A wind turbine's rotor turns round this fixed upright shaft, which also brings three 2.6 mm leads down from the stator. With z = 0 at the stator's middle, it carries a 30 × 13 mm bearing from -27.4 to -14.4, a keyed hub of 30.02 mm bore from there to 8.4 held by a DIN 471 circlip, a shim and wave washer from 12.2 for a 25 mm shaft, and a 25 × 15 mm bearing from 14.4 to 29.4; a 38 mm lip seal runs at -32 to -36, a flange of 34 mm bore is welded on between -85 and -96.5, and an M16 × 1.5 gland closes the foot. The leads arrive through a 13 mm slot in the hub, opposite its 8 × 7 × 20 key; the storm load is 600 N at z = 114, braking torque is 50 N m, an M4 earth terminal is needed outside, and 3,000 are made a year.

S355 welds to the flange and is strong enough, so the shaft is turned from bar, milled, and ground between centres. It is 143 mm long.

A 14.5 mm bore, the M16 tap drill, runs up from the foot to z = -1, and a 13 × 19 mm window opens it toward the hub's slot. The upper end stays solid. The keyway is cut opposite, 4 mm deep. This is the weakest section: 53 N m of storm bending gives about 43 MPa. The 50 N m brake puts 3.3 kN on the key.

The journals are 29.99 and 24.99 mm, so the still inner rings slide on; each ends in a relief for the grinding wheel. The seal's land is hard-chromed, since bare S355 is too soft for a lip in the weather. It starts from a blended 35 mm lead-in, so the lip isn't cut in assembly, and the step at its small end backs the lower bearing.

Below, a 47 mm neck sits on the flange and a 33.94 mm stub passes through it. The earth thread has a spot-faced seat on the neck.

The part in FreeCAD (millimetres):

```python
"""Shaft."""

import math
import FreeCAD as App
import Part
from FreeCAD import Vector

M4, M16 = 4, 16
THREADS = {M4: (0.7, 3.3, 4.5), M16: (1.5, 14.5, 16.5)}
EDGE = 0.5  # chamfer on turned edges
POLE_H = 500  # to the seam between the flanges
FLANGE_T = 14
FLANGE_BORE = 34
GENERATOR_Z = POLE_H + 99
BOSS_H = 37.5
SPIGOT_PLAY = 0.06
STATOR_T, AIR_GAP = 9.3, 1.2
MAGNET_T = 5
DISC_T = 3.42
DISC_Z = STATOR_T / 2 + AIR_GAP + MAGNET_T
DISC_SEAT = DISC_Z + DISC_T
LOWER_BEARING = (30, 55, 13, 38)  # 6006-2RZ/C4, locates the rotor
UPPER_BEARING = (25, 52, 15, 33.6)  # 6205-2RZ/C4, floats on its journal
BEARING_Z = DISC_SEAT + 0.1  # the magnet discs keep the outer rings in
JOURNAL_PLAY = 0.01
SEAL_D = 38
NECK_D, NECK_GAP = 47, 2
FLANGE_Z = POLE_H - GENERATOR_Z
STUB_D, STUB_OUT = FLANGE_BORE - SPIGOT_PLAY, 14  # through the base flange, welded underneath
SHAFT_FOOT = FLANGE_Z - STUB_OUT
SHAFT_TOP = BEARING_Z + UPPER_BEARING[2] + 0.5
NECK_TOP, SHOULDER_Z = -BOSS_H - NECK_GAP, -BEARING_Z - LOWER_BEARING[2]
JOURNALS = (LOWER_BEARING[0] - JOURNAL_PLAY, UPPER_BEARING[0] - JOURNAL_PLAY)
SEAL_LEAD_D, SEAL_LEAD, SEAL_LEAD_R = SEAL_D - 3, 4, 3  # the lip's lead-in to DIN 3760, blended into the land; its small end is the bearing's abutment
LAND_R, CENTRE_D, BORE_TOP = 1.5, 5, -1
RELIEF, RELIEF_W = 0.25, 0.8  # run-out for the grinding wheel
GLAND_TAP = 10
WINDOW_W, WINDOW_L, WINDOW_Z = 13, 19, -3  # the leads' way into the bore
KEY_L = 20
KEY_B = 8
KEY_H = 7
KEY_SUNK = 4
KEY_Z = -3.5
CLIP_GROOVE_D = 28.6
CLIP_GROOVE_W = 1.6
CLIP_LAND = 2.2
SHIM_T = 1
WAVE_H = 1.2
SHIM_Z = BEARING_Z - WAVE_H - SHIM_T
CLIP_Z = SHIM_Z - CLIP_LAND - CLIP_GROOVE_W
EARTH_Z, EARTH_TAP, EARTH_SPOT_D, EARTH_SPOT = -63, 8, 10, 0.6  # the site's earth conductor goes between two plain washers under the M4 screw


def lean(height, angle):
    return height * math.tan(math.radians(angle))


def turned(profile):
    """A body of revolution about Z from its corners: (r, z), or (r, z, radius) where it is rounded."""
    points = [Vector(corner[0], 0, corner[1]) for corner in profile]
    runs = []
    for i, corner in enumerate(profile):
        point = points[i]
        if len(corner) == 2:
            runs.append((point,))
            continue
        radius = corner[2]
        back = (points[i - 1] - point).normalize()
        ahead = (points[(i + 1) % len(points)] - point).normalize()
        inward = (back + ahead).normalize()
        half = back.getAngle(ahead) / 2
        setback = radius / math.tan(half)
        runs.append((point + back * setback, point + inward * (radius / math.sin(half) - radius), point + ahead * setback))
    edges = []
    for run, following in zip(runs, runs[1:] + runs[:1]):
        if len(run) == 3:
            edges.append(Part.Arc(*run).toShape())
        edges.append(Part.LineSegment(run[-1], following[0]).toShape())
    return Part.Face(Part.Wire(edges)).revolve(Vector(0, 0, 0), Vector(0, 0, 1), 360)


def tapped_hole(d, depth):
    """A blind thread from z = 0 downward, with its tap drill and the drill's point."""
    pitch, drill, _ = THREADS[d]
    floor = depth + 1.5 * pitch
    return turned([(0, 0), (d / 2, 0), (d / 2, -depth), (drill / 2, -depth), (drill / 2, -floor), (0, -floor - 0.3 * drill)])


def shaft_foot():
    """From the gland's seat, over the stub, up the neck."""
    stub, neck, shoulder = STUB_D / 2, NECK_D / 2, FLANGE_Z + FLANGE_T
    return [(M16 / 2 + EDGE, SHAFT_FOOT), (stub - 1, SHAFT_FOOT), (stub, SHAFT_FOOT + 1), (stub, shoulder), (neck, shoulder)]


def shaft_head():
    """From the centre hole down over both journals and the seal's land to the neck."""
    lower, upper = (d / 2 for d in JOURNALS)
    land, neck = SEAL_D / 2, NECK_D / 2
    return [(CENTRE_D / 2, SHAFT_TOP), (upper - 1, SHAFT_TOP), (upper, SHAFT_TOP - 1), (upper, SHIM_Z), (lower - EDGE, SHIM_Z), (lower, SHIM_Z - EDGE),
            (lower, SHOULDER_Z), (SEAL_LEAD_D / 2, SHOULDER_Z), (land, SHOULDER_Z - SEAL_LEAD, SEAL_LEAD_R), (land, NECK_TOP, LAND_R), (neck - 1, NECK_TOP), (neck, NECK_TOP - 1)]


def shaft_grooves():
    """Diameter, lower flank and width: the two reliefs, then the circlip's groove."""
    return [(JOURNALS[0] - 2 * RELIEF, SHOULDER_Z, RELIEF_W), (JOURNALS[1] - 2 * RELIEF, SHIM_Z, RELIEF_W), (CLIP_GROOVE_D, CLIP_Z, CLIP_GROOVE_W)]


def washer(bore, outside, thickness):
    return Part.makeCylinder(outside / 2, thickness).cut(Part.makeCylinder(bore / 2, thickness))


def slot(x, z, length, width, depth):
    """A round-ended slot, upright in the plane at x and centred on z, running depth along X."""
    r, reach = width / 2, (length - width) / 2
    low, high = z - reach, z + reach
    outline = Part.Wire([
        Part.LineSegment(Vector(x, r, low), Vector(x, r, high)).toShape(),
        Part.Arc(Vector(x, r, high), Vector(x, 0, high + r), Vector(x, -r, high)).toShape(),
        Part.LineSegment(Vector(x, -r, high), Vector(x, -r, low)).toShape(),
        Part.Arc(Vector(x, -r, low), Vector(x, 0, low - r), Vector(x, r, low)).toShape(),
    ])
    return Part.Face(outline).extrude(Vector(depth, 0, 0))


neck, bore = NECK_D / 2, THREADS[M16][1] / 2
centre = [(0, SHAFT_TOP - lean(CENTRE_D / 2, 60))]
lead_way = [(0, BORE_TOP + lean(bore, 20)), (bore, BORE_TOP), (bore, SHAFT_FOOT + GLAND_TAP), (M16 / 2, SHAFT_FOOT + GLAND_TAP), (M16 / 2, SHAFT_FOOT + EDGE)]
shaft = turned([*shaft_foot(), *reversed(shaft_head()), *centre, *lead_way])
for d, z, width in shaft_grooves():
    shaft = shaft.cut(washer(d, NECK_D, width).translated(Vector(0, 0, z)))
shaft = shaft.cut(slot(0, WINDOW_Z, WINDOW_L, WINDOW_W, neck))
shaft = shaft.cut(slot(KEY_SUNK - LOWER_BEARING[0] / 2, KEY_Z, KEY_L, KEY_B, -KEY_H))
earth = App.Placement(Vector(neck - EARTH_SPOT, 0, EARTH_Z), App.Rotation(Vector(0, 1, 0), 90)).toMatrix()
shaft = shaft.cut(Part.makeCylinder(EARTH_SPOT_D / 2, 2 * EARTH_SPOT).transformed(earth))
shaft = shaft.cut(tapped_hole(M4, EARTH_TAP).transformed(earth))

result = shaft.removeSplitter()
Part.show(result)
```
